The port block closes the back of our swashplate pump and joins its cylinders to the pipes. Datum: housing joint face and shaft axis, seen from behind, angles anticlockwise from the right. Sizes in mm.

- Housing: bore 194, M16 threads at ±85 across and ±74 up, regulator feed 60 left and 92 up; belly 110 below, regulators from 109 above.
- Valve plate: diameter 108, seat 10 ahead, 6 mm pin 45 right. On radius 46: six 10 mm delivery holes, 38° to 157°; 10 mm suction slot, 211° to 337°.
- Roller bearing: outside 72, back face 9 behind, 8.3 kN.
- Rear cover: 40 mm spigot, four M8 on 68.
- Pipes: ISO 6162-2 DN32 left, ISO 6162-1 DN64 below, 225 L/min.

Oil reaches 350 bar, and five pistons push back with 79 kN. We need 1,200 a year with little money for tooling.

Two curved chambers must lie one above the other behind the valve plate, where no drill can shape them. That asks for a cored casting. Sand suits 1,200 a year, because patterns and core boxes cost far less than metal moulds. I use ductile iron GJS-600 for the 350 bar.

The pressure side starts as six 10 mm holes. The 9 mm bridges between them tie the walls together. The suction side has no such pressure and stays one open slot, fed by a 63 mm port: 225 L/min through 3,117 mm² is 1.2 m/s.

A 10 mm spigot centres the block in the housing and carries an O-ring. Its end face is lapped, since the valve plate seals directly on it. 

Even if the two upper M16 screws took all the piston thrust, each would carry 79 / 2 = 40 kN, or 252 N/mm². The inlet face lies 112 mm below the axis, 2 mm under the housing's belly, so a pipe clamp can reach forward beneath it.

The model, in CadQuery:

```python
"""Port block.

x runs back from the pump's mounting flange, so the housing joint face is at x = HOUSING_L.
Seen from behind, y points right and z up from the shaft's axis.
"""

import cadquery as cq
from math import cos, radians, sin, tan

DRAFT, STOCK = 1.2, 5.5  # castings: degrees, and machining stock at the parting
SLOPE = tan(radians(DRAFT))
X, Y, Z = cq.Vector(1, 0, 0), cq.Vector(0, 1, 0), cq.Vector(0, 0, 1)
SIDES = (-1, 1)
EDGE, LEAD_IN = 0.5, 1.5  # chamfers: plain, and where a fit enters
RAMP_H, RAMP_L = 1, 3  # lead-in for an O-ring, ISO 3601-2
TIGHT = 0.02
GROOVE_W = 4
GROOVE_DEPTH = 2.35
HOUSING_L = 262
BODY_W = 206
SPIGOT_D, SPIGOT_X, CASE_SINK = 194, 252, 12
CASE_BOLTS = [(y * 85, z * 74) for y in SIDES for z in SIDES]
REAR_BEARING_D, REAR_BEARING_W, REAR_BEARING_X = 72, 23, 248  # NU 2207
PORT_R = 46
PORT_W = 10
DELIVERY_START, SUCTION_START, ARC_END = 38, 31, 157  # from dead centre: a cylinder has reached its port's pressure when it opens
DELIVERY_HOLES, DELIVERY_D = 6, 10  # the bridges between them tie the pressure arc's walls together
PLATE_PIN_Y = 45
SERVO_Y = 106
GALLERY_Y = 60
GALLERY_D = 5
FEED_Z = 92
POWER_PORT = 4
BLOCK_FLANGE_X, BLOCK_REAR, BLOCK_FLANGE_W, BLOCK_FLANGE_H, PORT_X = 290, 352, 208, 212, 310
PRESSURE_Y, PRESSURE_D, PRESSURE_BOLTS, PRESSURE_PAD = -112.5, 32, (31.8, 66.7), (78, 58, 98)
SUCTION_Z, SUCTION_D, SUCTION_BOLTS, SUCTION_PAD = -112, 63, (50.8, 88.9), (84, 72, 114)  # the clamp clears the housing's belly
THROUGH_D = 40
REAR_COVER_CIRCLE = 68
DRILL_POINT = tan(radians(20)) / 2
COARSE = {4: 0.7, 5: 0.8, 6: 1, 8: 1.25, 12: 1.75, 14: 2, 16: 2}


class Drilling:
    def __init__(self, at, along, d, depth, pitch=0, thread=0, seat=None, flat=False, sink=0):
        self.at, self.along, self.d, self.depth = cq.Vector(at), along, d, depth
        self.pitch, self.thread, self.seat, self.flat, self.sink = pitch, thread, seat, flat, sink


def tapped(at, along, d, thread, pitch=None, seat=None, sink=0):
    pitch = pitch or COARSE[d]
    return Drilling(at, along, d, thread + 3 * pitch, pitch, thread, seat, sink=sink)


def drill(body, holes):
    """Cuts the holes into the body."""
    cutters = []
    for h in holes:
        core = h.d - h.pitch
        cutters += [cq.Solid.makeCylinder(d / 2, depth, h.at, h.along) for d, depth in ((core, h.depth), (h.d, h.thread), h.seat or (0, 0)) if depth]
        if not h.flat and core < 25:
            cutters.append(cq.Solid.makeCone(core / 2, 0, core * DRILL_POINT, h.at + h.along * h.depth, h.along))
        if h.sink:
            cutters.append(cq.Solid.makeCone(h.sink / 2, 0, h.sink / 2, h.at, h.along))
    return body.newObject([body.val().cut(*cutters)]).clean()


def rounded(corners):
    """A polygon of (u, v, corner radius)."""
    sketch = cq.Sketch().face(cq.Wire.makePolygon([cq.Vector(u, v, 0) for u, v, _ in corners], close=True))
    for u, v, r in corners:
        if r:
            sketch = sketch.vertices(cq.selectors.NearestToPointSelector((u, v, 0))).fillet(r).reset()
    return sketch


def both_sides(half):
    return half + [(-u, *rest) for u, *rest in reversed(half) if u]


def band(bore, d, start, end):
    """Half section of a ring or a groove."""
    return [(bore / 2, start), (d / 2, start), (d / 2, end), (bore / 2, end)]


def turned(profile):
    """Revolves a half section of (radius, x) about the X axis."""
    return cq.Workplane("YX").polyline(profile).close().revolve(360, (0, 0), (0, 1))


def polar(r, angle):
    return r * cos(radians(angle)), r * sin(radians(angle))


def crowned(w, h, r):
    """Half of a rounded rectangle whose top and bottom have draft from the parting at u = 0."""
    crown = h / 2 + SLOPE * w / 4
    return [(0, -crown, 0), (w / 2, crown - h, r), (w / 2, h - crown, r), (0, crown, 0)]


def ring_groove(d, start):
    return band(d - 2 * GROOVE_DEPTH, d + 1, start, start + GROOVE_W)


PRESSURE_ARC = [polar(PORT_R, DELIVERY_START + (ARC_END - DELIVERY_START) * n / (DELIVERY_HOLES - 1)) for n in range(DELIVERY_HOLES)]
FEED_X, FEED_MOUTH, FEED_SINK, ARC_FLOOR, DELIVERY_FLOOR = 282, 21, 10, 286, 300
FEED_CORNER, FEED_END = cq.Vector(FEED_X, -GALLERY_Y, FEED_Z), cq.Vector(FEED_X, *PRESSURE_ARC[-2])
FEED_WAY = (FEED_END - FEED_CORNER).normalized()
FEED_PORT = tapped(FEED_CORNER - FEED_WAY * FEED_MOUTH, FEED_WAY, 8, FEED_SINK + 9, 1, (10, FEED_SINK))
FEED_HOLES = [FEED_PORT, Drilling(FEED_PORT.at, FEED_WAY, 7, round((FEED_END - FEED_PORT.at).Length) - 2)]  # taps a delivery hole for the regulators
TEST_PORT = tapped((PORT_X, -83, -PRESSURE_PAD[2] / 2 - 2), Z, 14, 18, 1.5, (23, 3))
BEARING_FLOOR = REAR_BEARING_X + REAR_BEARING_W
SPIGOT_R = (SPIGOT_D - 0.12) / 2  # e8
SEAT_R, SHOULDER_R, THROUGH_R = (REAR_BEARING_D - TIGHT) / 2, (REAR_BEARING_D - 8) / 2, THROUGH_D / 2
BLOCK_BORE = [
    (0, SPIGOT_X),
    (SEAT_R + RAMP_H, SPIGOT_X),
    (SEAT_R, SPIGOT_X + RAMP_L),
    (SEAT_R, BEARING_FLOOR),
    (SHOULDER_R, BEARING_FLOOR),
    (SHOULDER_R, BEARING_FLOOR + 4),
    (THROUGH_R, BEARING_FLOOR + 4),
    (THROUGH_R, BLOCK_REAR - RAMP_L),
    (THROUGH_R + RAMP_H, BLOCK_REAR),
    (0, BLOCK_REAR),
]
SPIGOT = [(SPIGOT_D / 2 - EDGE, SPIGOT_X), (SPIGOT_R, SPIGOT_X + LEAD_IN), (SPIGOT_R, HOUSING_L), (141, HOUSING_L)]
PRESSURE_PORT = Drilling((PORT_X, PRESSURE_Y, 0), Y, PRESSURE_D, -PRESSURE_Y - PORT_R + 6)
SUCTION_PORT = Drilling((PORT_X, 0, SUCTION_Z), Z, SUCTION_D, 65)
BLOCK_HOLES = [
    *[Drilling((SPIGOT_X, y, z), X, DELIVERY_D, DELIVERY_FLOOR - SPIGOT_X) for y, z in PRESSURE_ARC],
    *[Drilling((BLOCK_FLANGE_X + 2, y, z), -X, 17.5, BLOCK_FLANGE_X - HOUSING_L + 2, seat=(26, CASE_SINK + 2)) for y, z in CASE_BOLTS],
    *[tapped((PORT_X + a * PRESSURE_BOLTS[0] / 2, PRESSURE_Y, b * PRESSURE_BOLTS[1] / 2), Y, 14, 22, sink=15.5) for a in SIDES for b in SIDES],
    *[tapped((PORT_X + a * SUCTION_BOLTS[0] / 2, b * SUCTION_BOLTS[1] / 2, SUCTION_Z), Z, 12, 20) for a in SIDES for b in SIDES],
    *[tapped((BLOCK_REAR, *polar(REAR_COVER_CIRCLE / 2, a)), -X, 8, 14) for a in range(45, 360, 90)],
    Drilling((SPIGOT_X, PLATE_PIN_Y, 0), X, 6, 8, flat=True),
    Drilling((HOUSING_L, -GALLERY_Y, FEED_Z), X, POWER_PORT, FEED_X - HOUSING_L),
    TEST_PORT, Drilling(TEST_PORT.at, Z, GALLERY_D, PRESSURE_PAD[2] / 2),
]
SPIGOT_GROOVE = ring_groove(SPIGOT_D, SPIGOT_X + 3)


def suction_arc():
    inner, outer, a, b = PORT_R - PORT_W / 2, PORT_R + PORT_W / 2, 180 + SUCTION_START, 180 + ARC_END
    middle = (a + b) / 2
    return (
        cq.Workplane("YZ", origin=(SPIGOT_X, 0, 0))
        .moveTo(*polar(outer, a))
        .threePointArc(polar(outer, middle), polar(outer, b))
        .tangentArcPoint(polar(inner, b), relative=False)
        .threePointArc(polar(inner, middle), polar(inner, a))
        .tangentArcPoint(polar(outer, a), relative=False)
        .close()
        .extrude(ARC_FLOOR - SPIGOT_X)
    )


def flange_pad(middle, end, length):
    return both_sides([(end / 2, -length / 2, 8), (middle / 2, 0, 40), (end / 2, length / 2, 8)])


def block_casting():
    # one half of the flange and the back, from the parting at y = 0
    front, rear, reach = HOUSING_L - STOCK, BLOCK_FLANGE_X + 2, SERVO_Y + 14
    plan = [(front, 0), (rear, 0), (rear - SLOPE * reach, reach), (front + SLOPE * reach, reach)]
    flange = (
        cq.Workplane("YZ")
        .placeSketch(rounded(crowned(BLOCK_FLANGE_W, BLOCK_FLANGE_H, 24)))
        .extrude(BLOCK_REAR)
        .intersect(cq.Workplane("XY").polyline(plan).close().extrude(BODY_W, both=True))
    )
    # the rim of the rear face
    flange = flange.edges().filter(lambda e: e.Center().x > BLOCK_FLANGE_X - 2 and e.Center().y > 1).fillet(3)

    # eight-sided back with a sloping top
    section = [(0, -79, 0), (43, -78, 6), (74, -43, 6), (74, 43, 6), (26, 98, 0), (0, 99, 0)]
    side = [(-99, HOUSING_L), (101, HOUSING_L), (75, BLOCK_REAR + 12), (-99, BLOCK_REAR + 12)]
    back = (
        cq.Workplane("YZ", origin=((HOUSING_L + BLOCK_FLANGE_X) / 2, 0, 0))
        .placeSketch(rounded(section))
        .extrude(BLOCK_REAR - HOUSING_L)
        .intersect(cq.Workplane("ZX").polyline(side).close().extrude(reach, taper=DRAFT))
    )
    # the corner where the back stands on the flange
    foot = cq.selectors.BoxSelector((rear - 2.5, 1, -85), (rear + 0.5, 80, 97))
    half = flange.union(back).edges(foot).fillet(3)
    casting = half.union(half.mirror("XZ"))

    pressure_pad = (
        cq.Workplane(cq.Plane((PORT_X, PRESSURE_Y - 3, 0), (1, 0, 0), (0, 1, 0)))
        .placeSketch(rounded(flange_pad(*PRESSURE_PAD)))
        .extrude(60, taper=-DRAFT)
    )
    suction_pad = (
        cq.Workplane("XY", origin=(PORT_X, 0, SUCTION_Z - 2 * STOCK))
        .placeSketch(rounded(flange_pad(*SUCTION_PAD)))
        .extrude(SUCTION_PORT.depth)
    )
    spigot = (
        cq.Workplane("YZ", origin=(HOUSING_L, 0, 0))
        .circle(SPIGOT_D / 2 + STOCK - 2)
        .extrude(SPIGOT_X - HOUSING_L - 2 * STOCK)
    )
    return casting.union(pressure_pad).union(suction_pad).union(spigot)


def block_chambers():
    """The cored pressure and suction chambers behind the port arcs"""
    chambers = []
    for start, sweep, floor, outer, r in ((28, 147, DELIVERY_FLOOR, 58, 10), (222, 113, ARC_FLOOR, 63, 5)):
        section = [(floor - 8, 34, r), (PORT_X + 14, 34, r), (PORT_X + 14, outer, r), (floor - 8, outer, r)]
        chambers.append(
            cq.Workplane("XY")
            .placeSketch(rounded(section))
            .revolve(sweep, (0, 0), (1, 0))
            .rotate((0, 0, 0), (1, 0, 0), start)
        )
    return chambers


block = block_casting()
for chamber in block_chambers():
    block = block.cut(chamber)

# machined faces: spigot, rear and the two port pads
block = block.intersect(
    cq.Workplane("XY")
    .box(BLOCK_REAR - SPIGOT_X, 250, 250, centered=False)
    .translate((SPIGOT_X, PRESSURE_Y, SUCTION_Z))
)
block = block.cut(suction_arc())
for profile in (SPIGOT + [(SPIGOT[-1][0], SPIGOT_X)], SPIGOT_GROOVE, BLOCK_BORE):
    block = block.cut(turned(profile))
block = drill(block, [PRESSURE_PORT, SUCTION_PORT, *FEED_HOLES])
block = drill(block, BLOCK_HOLES)

result = block
```
